A robot gripper also holds glass bottles from the side, with its two fingers level and the bottle upright between them. On each finger one pad above grips the straight neck, and this part below grips the cone that begins there. 40 are needed a year.

- It sits on the finger's flat underside, which is 10 mm wide, on one M3x10 countersunk screw. The finger's thread lies on its centreline.
- The upper pad's edges reach 9 mm from that centreline toward the bottle. It has a V 2.5 mm deep over 24 mm of the finger's length.
- The cone stands out further than the neck: by 0.55 mm at the finger's underside and by 1.1 mm 4 mm lower.
- All pads must touch within 0.1 mm.
- The same part must fit the left and the right finger.
- Up to 93 N presses on it. It must not scratch glass.

The pad must follow a cone while its partner above holds a cylinder. I keep the same V, 2.5 mm deep over 24 mm, and set the gripping edges back. They lie 8.45 mm from the centreline at the finger and 7.9 mm at the outer face, 4 mm lower. That is the cone's slope, so the pad seats over its full thickness rather than on one edge.

Both ends have the V, so one part serves either finger. The M3 screw sits in the middle, countersunk flush; of its 10 mm, 6 are left for the finger.

Sloping V faces would need angled set-ups on a mill, and 40 pieces do not pay for a mould. Laser-sintered PA12 gives the shape directly and is softer than glass. But the process holds only about ±0.2 to 0.3 mm, so two pads as sintered can differ by 0.4 to 0.6 mm and miss the 0.1 mm fit by 0.3 to 0.5 mm. The single screw also lets a pad turn, and 1.5° out of square opens 0.1 mm at one face of its V.

So every set, not only the first, is fitted on its gripper. Each pad is first turned until both tips of its V stand equally far out from the finger's side, within 0.1 mm by depth gauge, and its screw is tightened. Over 24 mm that is 0.24°, which opens less than 0.02 mm. The screws must be tight before anything is gripped, as the squeeze would push loose pads askew. Then the fingers close on a turned plug that has the bottle's neck and cone. Where a 0.1 mm feeler gauge still passes between a pad and the plug, the V faces that touch first are dressed down until it no longer does.

The part in build123d (millimetres):

```python
"""Low V-pad. z = 0 lies on the finger's underside, and z points down, away from the finger."""

from build123d import *

Z = Vector(0, 0, 1)
CUT = Mode.SUBTRACT
CLEAR = {2: 2.4, 2.5: 2.9, 3: 3.4, 4: 4.5, 5: 5.5, 6: 6.6, 8: 9, 12: 13}
SUNK_HEAD = 2.24  # ISO 10642, times the thread
PAD = (18, 24, 4)
PAD_V, LOW_PAD_BACK = 2.5, (0.55, 1.1)  # the lower pads stand back and slope as the bottle's cone does


def outline(points):
    """A closed outline; a third number at a point is its chamfer or, with a minus, its radius."""
    corners, rounds = [], [point for point in points if len(point) > 2 and point[2] < 0]
    for before, point, after in zip([points[-1], *points], points, [*points[1:], points[0]]):
        here = Vector(point[:2])
        corners += [here + (Vector(o[:2]) - here).normalized() * point[2] for o in (before, after)] if len(point) > 2 and point not in rounds else [here]
    face = Face(Wire.make_polygon(corners))
    for x, y, radius in rounds:
        face = face.fillet_2d(-radius, face.vertices().sort_by_distance((x, y, 0))[:1])
    return face


def turned(profile, mode=Mode.ADD, plane=Plane.XY):
    """Revolves (r, z) points about the plane's normal."""
    section = Plane(plane.origin, x_dir=plane.x_dir, z_dir=-plane.y_dir)
    revolve(section.location * outline(profile), Axis(plane.origin, plane.z_dir), mode=mode)


def countersunk(m, start, way, depth):
    head, shank = SUNK_HEAD * m / 2, CLEAR[m] / 2
    turned([(0, 0), (head, 0), (shank, head - shank), (shank, depth), (0, depth)], CUT, Plane(Vector(*start), z_dir=way))


backs = LOW_PAD_BACK

h, t = PAD[1] / 2, PAD[2]
with BuildPart() as p:
    for z, w in zip((0, t), (PAD[0] / 2 - back for back in backs)):
        with BuildSketch(Plane.XY.offset(z)):
            Polygon((-w, -h), (w, -h), (w - PAD_V, 0), (w, h), (-w, h), (PAD_V - w, 0), align=None)
    loft(ruled=True)
    countersunk(3, (0, 0, t), -Z, t)

result = p.part
```
